- Closes the encoder at the rear of a servo motor against dust and water jets, and lets its lead out.
- Datum: the motor's rear face and axis; top upward. Angles run anticlockwise from the right, seen from behind.
- Motor outline: 80 mm square, corners relieved to 26.3 from the centre lines. M3 threads lie ahead of the face at 41 mm radius, 59° and every 90° on. Screw heads on 7.6 mm washers stand 4.9 high at 42 mm radius, 31° and every 90° on.
- Inside: a 65 mm board up to 15.6, its socket up to 19.9.
- Gasket: 1.2 mm, to be squeezed to 0.9.
- Lead: 5.2 mm, with a hexagon ring 8 across flats and 2.5 long. It leaves upward and forward through a lid on a 1.4 mm gasket, squeezed to 1.1. Their seat, 24 x 16 mm, slopes at 30°, its middle 45.2 above the axis and 7.8 back; the ring starts 1.2 below it. The lid's sleeves stand on a floor 42 above the axis. Two 2.2 mm tapping screws, 8 either side, go through them with sealant and reach 10.3 below that slope.
- Room: 35 mm behind the face, 15 above the square.
- 60,000 a year; no mould slides.

A closed shell with a sloping lead exit suits moulding, in flame-retardant PBT-GF30.

The shell is 79.6 mm square with 2 mm walls. Its ceiling lies 21 mm behind the motor's face, 1.1 mm over the socket; a low crown ends at 26. Feet of 0.9 mm at the four screws stop on the motor and set the gasket's squeeze at 25%. Notches 8.4 mm wide clear the motor's screw heads, so they stay outside the seal.

The lead leaves through a turret 24 mm wide. Its slope faces the open rim, so the mould's core forms both slope and hollow and draws straight out. Only the holes square to the slope can't be moulded that way, and they are drilled: 6.5 mm for the lead, a 9.5 mm seat for its ring, and two 1.9 mm pilots, 11 deep. The pilots end blind in ribs under the turret's floor, so water can't follow the screws through it. Above the floor the screws cross the hollow, which is open to the encoder through the lead's hole, so they need their sealant to keep water out there.

The model, in FreeCAD:

```python
"""Rear cover, with z to the rear and y up; z = 0 is its rim, 0.9 behind the motor's rear face.

COVER_END and the sizes named ..._AT count from the motor's mounting face, 86 ahead of its rear face.
"""

import math
import FreeCAD as App
import Part
from FreeCAD import Vector

FLANGE = 80
LOBE, LOBE_R, RELIEF_R = 26.3, 3.5, 6.5
BRACKET_AT = 82
BRACKET_T = 4
DECK_AT = BRACKET_AT + BRACKET_T  # the motor's rear face, on which encoder and cover stand
TIE_R = 42
TIE_ANGLE = 31
COVER_SCREW_R = 41
COVER_SCREW_ANGLE = 90 - TIE_ANGLE
M3_HOLE = 3.4
TAPPING_PILOT = 1.9
CORE_DRAFT = 3
DRAFT = 1
MOULD_R = 0.6
COVER_GASKET_T = 0.9
FOOT_LAP = 0.9
COVER_AT = DECK_AT + COVER_GASKET_T
COVER_END, COVER_WALL, COVER_INSET, COVER_EDGE_R = 109, 2, 0.2, 1.5
COVER_L = COVER_END - COVER_AT
CROWN_D, CROWN_H = 60, 3
NOTCH_W, NOTCH_L = 8.4, 5.2
CORE_HOLE_R, CORE_HOLE_D = 40.8, 4.8  # cores out the lobes behind the notches
TURRET_W, TURRET_FOOT, SLOPE, SLOPE_L = 24, 41.2, 30, 16
TURRET_SCREW_X = 8
TURRET_FLOOR, TURRET_FLOOR_T, FLOOR_DRAFT, TURRET_WALL, TURRET_HOLE, TURRET_DRILL_L = 42, 3.5, 0.6, 1.5, 6.5, 11
SCREW_RIB_W, SCREW_RIB_Y = 4.4, 33.8  # under the turret's floor; the lid's screws end blind in them
RING_SEAT_D, SEAT_WEB_T, SEAT_WEB_FROM = 9.5, 1.4, 10.5  # the encoder lead's ring sits in the floor and on a web behind it
COLLAR_IN = 1.2
ENCODER_RING_AF = 8
ENCODER_RING_L = 2.5
Z = Vector(0, 0, 1)


def polar(radius, angle):
    return radius * math.cos(math.radians(angle)), radius * math.sin(math.radians(angle))


def circle_of(radius, count, first):
    return [polar(radius, first + k * 360 / count) for k in range(count)]


def turned(corners, angle):
    """Corners (x, y) or (x, y, radius) turned about the origin."""
    c, s = polar(1, angle)
    return [(x * c - y * s, x * s + y * c, *rest) for x, y, *rest in corners]


def all_round(corners, count):
    return [corner for k in range(count) for corner in turned(corners, k * 360 / count)]


def rounded(corners, z=0, inset=0):
    """The wire along counterclockwise corners (x, y) or (x, y, radius), moved inwards by inset."""
    spots = [Vector(corner[0], corner[1], z) for corner in corners]
    count = len(spots)
    bends = []
    for k in range(count):
        before = (spots[k] - spots[k - 1]).normalize()
        after = (spots[(k + 1) % count] - spots[k]).normalize()
        turn = math.atan2(before.cross(after).z, before.dot(after))
        spot = spots[k] + (after - before) * (inset / math.sin(turn))
        if len(corners[k]) == 3:
            radius = corners[k][2] - math.copysign(inset, turn)
            reach = radius * math.tan(abs(turn) / 2)
            middle = spot + (after - before).normalize() * (radius / math.cos(turn / 2) - radius)
            bends.append((spot - before * reach, middle, spot + after * reach))
        else:
            bends.append((spot,))
    edges = []
    for k, bend in enumerate(bends):
        if len(bend) == 3:
            edges.append(Part.Arc(*bend).toShape())
        edges.append(Part.LineSegment(bend[-1], bends[(k + 1) % count][0]).toShape())
    return Part.Wire(edges)


def tapered(corners, z, height, taper):
    """A prism from z, up or down by height, that narrows by the taper angle."""
    inset = abs(height) * math.tan(math.radians(taper))
    return Part.makeLoft([rounded(corners, z), rounded(corners, z + height, inset)], True, True)


def strip(x, width, low, high, *radius):
    """Corners of a rectangle about x, from y = low to high."""
    left, right = x - width / 2, x + width / 2
    return [(left, low, *radius), (right, low, *radius), (right, high, *radius), (left, high, *radius)]


def side_profile(corners):
    """Corners (z, y) extruded to both sides of the middle."""
    points = [Vector(-TURRET_W, y, z) for z, y in corners]
    return Part.Face(Part.makePolygon(points + points[:1])).extrude(Vector(2 * TURRET_W, 0, 0))


def fillet_top(shape, z, radius):
    return shape.makeFillet(radius, [e for e in shape.Edges if abs(e.CenterOfMass.z - z) < 1e-4])


TIE_SPOTS = circle_of(TIE_R, 4, TIE_ANGLE)
COVER_SPOTS = circle_of(COVER_SCREW_R, 4, COVER_SCREW_ANGLE)


def body_corners(inset=0):
    """The square with its corners relieved for the mounting bolts."""
    side, lobe = FLANGE / 2 - inset, LOBE - inset
    return all_round([(side, lobe, LOBE_R - inset), (lobe, lobe, RELIEF_R + inset), (lobe, side, LOBE_R - inset)], 4)


def cover_room_corners():
    """The cover's inside, which steps round the notches and the screw holes."""
    side = FLANGE / 2 - COVER_INSET - COVER_WALL
    return all_round([(side, 15.6, 1.2), (30, 15.6, 4.5), (30, 23, 1.2), (25.2, 27.4, 2), (23.6, 31.6, 1.2),
                      (17.6, 31.6, 2.5), (17.6, side, 1.2)], 4)


def notch_corners():
    """The room for a rear screw's head, open to the side and over the lobe."""
    x, y = (v - NOTCH_W / 2 for v in TIE_SPOTS[0])
    return [(x, y, NOTCH_W / 2), (x + 11, y), (x + 11, y + 11), (x, y + 11)]


def notch_cutters():
    return [tapered(turned(notch_corners(), 90 * k), 0, NOTCH_L, CORE_DRAFT) for k in range(4)]


def turret_room():
    """The turret's hollow, which opens in its front slope."""
    run, rise = polar(SLOPE_L, SLOPE)
    slope, rear = math.tan(math.radians(SLOPE)), COVER_L - COVER_WALL
    ceiling = TURRET_FOOT + rise - COVER_WALL / math.cos(math.radians(SLOPE))
    room = side_profile([(0, TURRET_FLOOR), (rear, TURRET_FLOOR + rear * math.tan(math.radians(FLOOR_DRAFT))),
                         (rear, ceiling - (rear - run) * slope), (run, ceiling), (0, ceiling + 0.3)])
    room = room.common(tapered(strip(0, TURRET_W - 2 * TURRET_WALL, -FLANGE, FLANGE), 0, COVER_L, DRAFT))
    return room.cut(tapered(strip(0, SEAT_WEB_T, -FLANGE, FLANGE), rear, SEAT_WEB_FROM - rear, DRAFT * 0.6))


def cover_room():
    crown = CROWN_D / 2 - COVER_WALL / 2
    rear = COVER_L - COVER_WALL
    room = fillet_top(tapered(cover_room_corners(), 0, rear, DRAFT), rear, MOULD_R)
    room = room.fuse(Part.makeCone(crown, crown - CROWN_H, CROWN_H, Vector(0, 0, rear)))
    # thins the turret's floor
    floor = TURRET_FLOOR - TURRET_FLOOR_T
    room = room.fuse(tapered(strip(0, 2 * TURRET_SCREW_X, floor - 4, floor, 0.8), 0, rear, DRAFT * 0.6)).removeSplitter()
    for side in (-1, 1):
        low = SCREW_RIB_Y - 0.2
        room = room.cut(tapered(strip(side * TURRET_SCREW_X, SCREW_RIB_W + 0.4, low, low + 9, 1.5), rear, -rear, DRAFT * 0.6))
    return room


def cover_moulding():
    run, rise = polar(SLOPE_L, SLOPE)
    back = TURRET_FOOT + rise - (COVER_L - run) * math.tan(math.radians(SLOPE))
    turret = side_profile([(0, FLANGE / 2 - 2.5), (COVER_L, FLANGE / 2 - 2.5), (COVER_L, back),
                           (run, TURRET_FOOT + rise), (0, TURRET_FOOT)])
    turret = turret.common(tapered(strip(0, TURRET_W, -FLANGE, FLANGE), 0, COVER_L + 1, DRAFT))

    cover = fillet_top(tapered(body_corners(COVER_INSET), 0, COVER_L, DRAFT), COVER_L, COVER_EDGE_R)
    cover = cover.fuse(Part.makeCone(CROWN_D / 2, CROWN_D / 2 - CROWN_H, CROWN_H, Vector(0, 0, COVER_L)))
    cover = cover.fuse(turret).removeSplitter()
    for cutter in (cover_room(), *notch_cutters(), turret_room()):
        cover = cover.cut(cutter)
    for x, y in circle_of(CORE_HOLE_R, 4, TIE_ANGLE):
        cover = cover.cut(Part.makeCone(CORE_HOLE_D / 2, CORE_HOLE_D / 2 - 0.25, COVER_L - COVER_WALL - NOTCH_L, Vector(x, y, NOTCH_L)))

    # feet, on which the screws pull the cover down; they set the gasket's squeeze
    x, y = (v - FOOT_LAP for v in COVER_SPOTS[0])
    foot = Part.makeBox(10, 10, COVER_GASKET_T, Vector(x, y, -COVER_GASKET_T))
    outline = Part.Face(rounded(body_corners(COVER_INSET), -COVER_GASKET_T)).extrude(Vector(0, 0, COVER_GASKET_T))
    for k in range(4):
        cover = cover.fuse(foot.rotated(Vector(), Z, 90 * k).common(outline))
    cover = cover.removeSplitter()
    for x, y in COVER_SPOTS:
        cover = cover.cut(Part.makeCylinder(M3_HOLE / 2 + 0.2, COVER_GASKET_T, Vector(x, y, -COVER_GASKET_T)))
        cover = cover.cut(Part.makeCone(M3_HOLE / 2 + 0.2, M3_HOLE / 2 - 0.05, COVER_L, Vector(x, y, 0)))
    return cover


POINT = 1 / math.tan(math.radians(59))  # a drill's point, for each millimetre of radius
TURRET_HOLES = [(0, TURRET_HOLE, 11), (0, RING_SEAT_D, COLLAR_IN + ENCODER_RING_L - (RING_SEAT_D - ENCODER_RING_AF) / 2 * POINT),
                *[(side * TURRET_SCREW_X, TAPPING_PILOT, TURRET_DRILL_L) for side in (-1, 1)]]  # x, diameter, depth

half_run, half_rise = polar(SLOPE_L / 2, SLOPE)
SLOPE_PLACEMENT = App.Placement(Vector(0, TURRET_FOOT + half_rise, half_run),
                                App.Rotation(Vector(1, 0, 0), -90 - SLOPE))  # the middle of the turret's front slope

cover = cover_moulding()
for x, d, depth in TURRET_HOLES:
    hole = Part.makeCylinder(d / 2, depth + 1, Vector(x, 0, -depth))
    hole = hole.fuse(Part.makeCone(0, d / 2, d / 2 * POINT, Vector(x, 0, -depth - d / 2 * POINT)))
    cover = cover.cut(hole.transformed(SLOPE_PLACEMENT.toMatrix()))

result = cover.removeSplitter()
Part.show(result)
```
